If the robot breaks down, a crew drags it away with 20 mm webbing loops, one on each side of the hull near the rear. Design the boss that each loop goes round.

Datum is the hull's outer side face, at an M10 thread that runs through its 10 mm aluminium plate. The deck's edge overhangs 56 mm above that thread, and the boss may stand out 40 mm at most, well inside the tyre. Nothing may project that could snag.

The robot weighs 320 kg. Dragged with locked wheels at a friction of 0.8 it pulls back with 2.5 kN, so count on 1.26 kN at each boss, along the hull. It is exposed to rain and mud. Quantity: 24 a year.

A 20 mm loop pulled along the hull needs a smooth round post slightly longer than its width. I turn one from aluminium 6061-T6 bar, 46 mm across and 28 mm long. A 5 mm chamfer at the outer edge leaves 23 mm of straight length for the webbing.

One M10 screw on the axis holds it. Its head sits in a 22 mm bore, 18 mm deep, so it lies 8 mm below the end face and can't snag. The 10 mm floor under the head has an 11 mm hole.

The wide foot keeps the screw out of bending: 1.26 kN at 14 mm from the hull is only 18 N·m, spread over a 46 mm face. Clamped with 20 kN at a friction of 0.15, the joint holds 3 kN before it slides.

There is no lip, so a loop pulled outward can slip off. Paint protects the outside.

The part in CadQuery (millimetres):

```python
"""Tow boss."""

import cadquery as cq

CLEAR = {3: 3.4, 4: 4.5, 5: 5.5, 6: 6.6, 8: 9, 10: 11}

boss = (
    cq.Workplane("XY")
    .circle(46 / 2)
    .extrude(28)
    .faces(">Z")
    .edges()
    .chamfer(5)
    .faces(">Z")
    .workplane(origin=(0, 0, 28))
    .cboreHole(CLEAR[10], 22, 28 - 10)
    .faces(">Z")
    .edges(cq.selectors.RadiusNthSelector(0))
    .chamfer(2)
)

result = boss
```
